The footplate of a pool lift sits on this telescoping member, which slides in a square housing under the seat. From the housing's mouth, along its axis, the footplate's middle is 526 mm forward and 84 mm down when fully out, and its surface rises forward at 40 degrees to the axis. In use the axis itself rises forward at 6 degrees. An 8 mm shoulder bolt holds it. The housing's guide has a 25.8 mm square bore. A plastic slider goes on the inner end, held by a 4 mm pin, and meets a stop 120 mm inside the mouth. An 8 mm index pin can cross the housing 98 or 232 mm inside. The length must adjust over at least 150 mm. The feet press with 250 N. It fills with pool water on each of its trips and has to empty itself; 2,000 a year.

A single bent tube reaches from the housing to the foot without a joint. The guide's bore suits 25 × 25 mm stock, here 304 with 2 mm walls. At the mouth, 250 N at about 530 mm gives 133 Nm, or 108 MPa on a 1.23 cm³ section modulus. That is about half the yield, but a person standing on the footplate would bend it. The tube yields at about 490 N there, the weight of 50 kg, and even a solid 25 mm bar, the most that the guide takes, would yield at about 1,000 N, or 100 kg. So the footplate's designer is asked to mould "NO STANDING" into its top, in letters 12 mm high and 0.5 mm proud, with their faces foiled white. The lift mustn't be sold without this mark; the tube itself needs no change for it.

The tube runs straight, turns down 50 degrees and then turns up through 90 to lie under the foot. Both bends have a 90 mm radius, 3.6 times the width, so one bending tool makes them, with about 130 mm of straight between.

Three 9 mm holes, 45 mm apart, work with the two pin places to give five settings over 179 mm. They lie on the centreline, where bending stress is low. A 6 mm hole at the heel's lowest point drains the tube from the first bend on; the straight part slopes back toward the housing and empties through its open inner end. It is bent, drilled and powder coated.

The model, in FreeCAD:

```python
"""Leg rest, drawn fully out.

x runs forward along the housing's axis, with the housing's mouth at x = 490; z points up, square to that axis.
"""

from math import cos, radians, sin, tan

import FreeCAD as App
import Part
from FreeCAD import Vector

LOCK_HOLE = 8.2
LEAN = 6
LEG, LEG_WALL, LEG_CORNER, LEG_R = 25, 2, 3, 90
LEG_TAIL = 320
LEG_KNEE = 708
LEG_DOWN = 50
LEG_DROP = 262
LEG_UP = 40
LEG_TOE = 176
INDEX_X = 392
INDEX_PITCH = 45
INDEX_HOLE = 9
HEEL_DRAIN = 6
SLIDER_L = 50
SPRING_PIN_D = 4
FOOT_BOLT_X = 92
INDEX_HOLES = [INDEX_X + k * INDEX_PITCH for k in range(3)]
SLIDER_PIN_X = LEG_TAIL + SLIDER_L / 2


def polar(centre, r, angle):
    return centre + Vector(r * cos(radians(angle)), 0, r * sin(radians(angle)))


KNEE_TANGENT = LEG_R * tan(radians(LEG_DOWN) / 2)
HEEL_TANGENT = LEG_R * tan(radians(LEG_DOWN + LEG_UP) / 2)
KNEE = Vector(LEG_KNEE, 0, 0)
LEG_HEEL = polar(KNEE, LEG_DROP, -LEG_DOWN)
LEG_ANKLE = polar(LEG_HEEL, HEEL_TANGENT, LEG_UP)
FOOT_NORMAL = polar(Vector(0, 0, 0), 1, LEG_UP + 90)

knee_start = Vector(LEG_KNEE - KNEE_TANGENT, 0, 0)
knee_mid = polar(knee_start - Vector(0, 0, LEG_R), LEG_R, 90 - LEG_DOWN / 2)
knee_end = polar(KNEE, KNEE_TANGENT, -LEG_DOWN)
heel_start = polar(LEG_HEEL, HEEL_TANGENT, 180 - LEG_DOWN)
heel_centre = LEG_ANKLE + FOOT_NORMAL * LEG_R
heel_mid = polar(heel_centre, LEG_R, (LEG_UP - LEG_DOWN) / 2 - 90)

leg_path = Part.Wire(
    [
        Part.LineSegment(Vector(LEG_TAIL, 0, 0), knee_start).toShape(),
        Part.Arc(knee_start, knee_mid, knee_end).toShape(),
        Part.LineSegment(knee_end, heel_start).toShape(),
        Part.Arc(heel_start, heel_mid, LEG_ANKLE).toShape(),
        Part.LineSegment(LEG_ANKLE, polar(LEG_ANKLE, LEG_TOE, LEG_UP)).toShape(),
    ]
)


def bar(side, r):
    """A solid square bar with rounded corners along the leg's path."""
    h = side / 2 - r
    corners = [(-h, -h), (h, -h), (h, h), (-h, h), (-h, -h)]
    square = Part.makePolygon([Vector(LEG_TAIL, y, z) for y, z in corners])
    return leg_path.makePipeShell([square.makeOffset2D(r)], True, False, 1)


index_holes = [
    Part.makeCylinder(INDEX_HOLE / 2, 2 * LEG, Vector(x, -LEG, 0), Vector(0, 1, 0))
    for x in INDEX_HOLES
]
foot_bolt = Part.makeCylinder(
    LOCK_HOLE / 2,
    2 * LEG,
    polar(LEG_ANKLE, FOOT_BOLT_X, LEG_UP) - FOOT_NORMAL * LEG,
    FOOT_NORMAL,
)
slider_pin = Part.makeCylinder(SPRING_PIN_D / 2, 2 * LEG, Vector(SLIDER_PIN_X, 0, -LEG))

# at the heel's lowest point
drain_dir = Vector(-sin(radians(LEAN)), 0, -cos(radians(LEAN)))
heel_drain = Part.makeCylinder(
    HEEL_DRAIN / 2,
    2 * LEG_WALL + 1,
    heel_centre + drain_dir * (LEG_R + LEG / 2 - 2 * LEG_WALL),
    drain_dir,
)

leg = bar(LEG, LEG_CORNER).cut(bar(LEG - 2 * LEG_WALL, LEG_CORNER - LEG_WALL))
for hole in index_holes + [foot_bolt, slider_pin, heel_drain]:
    leg = leg.cut(hole)

result = leg.removeSplitter()
Part.show(result)
```
